On the outside of a welding positioner's column, the current that returns from the work meets the cable of the welding set at a fixed terminal. It carries 800 A without pause in a shop at up to 40 °C. Both cables are 300 mm² and end in lugs for M12 bolts, with palms 44 mm wide and 6 thick that reach 17 mm past the bolt; one cable arrives from below. The terminal stands on two insulators with M8 threads 12 mm deep, one 80 mm above the other, which hold it 25 mm off the wall. There is free wall for 180 mm to the left of the insulators and 130 mm to the right. 30 a year.

Copper busbar, 25 mm thick, is sawn to 150 × 120 mm, then drilled and tapped. The thickness comes from the threads more than from the current: copper is soft, and the lug bolts should bite into more than one diameter without nuts behind, where the wall is only 25 mm away. Even if the current kept to the palms' width on its way from one lug to the other, it would be 800 / (44 × 25) = 0.73 A/mm², so the bar stays cool.

The two M12 holes are one above the other, 52 mm apart. The lower lug points down and the upper one leaves sideways, and their palms clear each other by 13 mm. Both sit 80 mm to the left of the insulators' screws, which leaves room for a spanner's jaws. Its handle is longer than that, but passes over the screws: their heads are 5.3 mm high, while the palm and a 3 mm spring washer lift the lug's bolt head 9 mm off the copper.

The insulators' screws pass 9 mm holes. The copper is left bare, because the lugs need its faces.

The model, in build123d:

```python
"""Terminal bar, seen from outside the column: x runs to the right, y up, z out from the wall.

The origin is in the middle of the bar's back, 35 to the left of the insulators and halfway between their heights.
"""

from build123d import *

CLEAR = {5: 5.5, 6: 6.6, 8: 9.0, 10: 11.0, 12: 13.5, 14: 15.5, 16: 17.5, 20: 22.0}
BAR_W = 150
BAR_H = 120
BAR_T = 25
BAR_SCREWS, BAR_BOLTS = [(35, -40), (35, 40)], [(-45, -22), (-45, 30)]
BASE = (Align.CENTER, Align.CENTER, Align.MIN)


def holes(d, points, z=0, depth=None):
    with Locations(*[(x, y, z) for x, y in points]):
        Hole(d / 2, depth)


with BuildPart() as bar:
    Box(BAR_W, BAR_H, BAR_T, align=BASE)
    holes(CLEAR[8], BAR_SCREWS)
    holes(12, BAR_BOLTS)

result = bar.part
```
